Design the wheel centre that joins a soft tyre to a gearmotor shaft on a 200 g combat robot. Distances are from the gearbox's front face, outward along the shaft, in mm.

The shaft is 3 across with a flat, 2.5 over the flat, and ends at 9.3. A fixed bush, 3.9 across, stands out to 0.6; don't rub on it. There is no outboard bearing.

The tyre is silicone, cast round your part: 29 across, from 1.0 to 18.6. Leave it at least 3 of rubber under the tread.

Worst loads are 50 N on the tyre, upward at its middle in a landing or outward at the tread when an opponent hooks it, and 0.092 N m at stall. A worn gearmotor gets replaced, so the shaft must come out again. Yearly need: 4.

Torque and side pull must pass from a 3 mm shaft into soft rubber. I print the hub solid in PETG on its outer face, with the axis upright, so the D bore comes out true.

The boss is 6 across and starts 0.9 from the gearbox, 0.3 clear of the bush. Its D bore takes 8.4 of shaft and has 0.3 on the diameter for glue and print error. A ring with a 2 mm hole stops the shaft's end. Through that hole a pin can drive the shaft out.

Six spokes, 2 thick, carry a rim 20.5 across with a 1.6 wall. The rim is 14.6 wide, which leaves 1.5 on each side for the rubber to fold over its faces and hold against a side pull.

Twelve ribs, 1 high, key the tyre. At stall they share 92 / 10.75 = 8.6 N. Over the ribs 3.25 of rubber remains.

CAD program (CadQuery, mm):

```python
"""Hub, with z outward from the tyre's inner face, which is 1 mm out from the gearbox's front face."""

import math

import cadquery as cq

LEAD_IN = 0.4
BUSH_L = 0.6
SHAFT_D, SHAFT_FLAT, SHAFT_L = 3, 2.5, 9.3
TYRE_GAP = 1
TYRE_W = 17.6
TYRE_LIP = 1.5
RIM_BORE = 17.3
RIM_D = 20.5
RIBS, RIB_W, RIB_H = 12, 1.6, 1  # key the tyre to the rim
SPOKES, SPOKE_W, HUB_BOSS_D = 6, 2, 6
HUB_END_PLAY = 0.3
HUB_GLUE_PLAY = 0.3  # on the diameter, of which printing takes 0.1 to 0.2
STOP_D, STOP_T = 2, 1  # ring on which the shaft ends


def shaft_section(play=0):
    """The N20's 3 mm D shaft, 2.5 over the flat."""
    r = (SHAFT_D + play) / 2
    flat = SHAFT_FLAT - SHAFT_D / 2 + play / 2
    x = math.sqrt(r**2 - flat**2)
    return cq.Sketch().arc((-x, flat), (0, -r), (x, flat)).close().assemble()


def ribbed_rim(length):
    return (
        cq.Workplane("XY")
        .circle(RIM_D / 2)
        .circle(RIM_BORE / 2)
        .extrude(length)
        .polarArray(RIM_D / 2, 0, 360, RIBS)
        .rect(2 * RIB_H, RIB_W)
        .extrude(length)
    )


inner, outer, nose = TYRE_LIP, TYRE_W - TYRE_LIP, BUSH_L + HUB_END_PLAY - TYRE_GAP
shaft_end = SHAFT_L - TYRE_GAP

hub = ribbed_rim(outer - inner).translate((0, 0, inner))
spoke_pair = (
    cq.Workplane("XY", origin=(0, 0, inner))
    .rect((RIM_D + RIM_BORE) / 2, SPOKE_W)
    .extrude(outer - inner)
)
for i in range(SPOKES // 2):
    hub = hub.union(spoke_pair.rotate((0, 0, 0), (0, 0, 1), i * 360 / SPOKES))
hub = hub.union(cq.Workplane("XY", origin=(0, 0, nose)).circle(HUB_BOSS_D / 2).extrude(outer - nose))

# D bore for the N20 shaft, its stop ring, and the open bore through which a pin drives the shaft out
hub = hub.cut(
    cq.Workplane("XY", origin=(0, 0, nose))
    .placeSketch(shaft_section(HUB_GLUE_PLAY))
    .extrude(shaft_end - nose)
)
hub = hub.newObject(hub.faces("<Z").val().innerWires()[0].Edges()).chamfer(LEAD_IN)
hub = hub.cut(
    cq.Workplane("XZ")
    .polyline([
        (0, shaft_end),
        (STOP_D / 2, shaft_end),
        (STOP_D / 2, shaft_end + STOP_T),
        (SHAFT_D / 2, shaft_end + 2 * STOP_T),
        (SHAFT_D / 2, outer),
        (0, outer),
    ])
    .close()
    .revolve(360, (0, 0, 0), (0, 1, 0))
)

result = hub
```
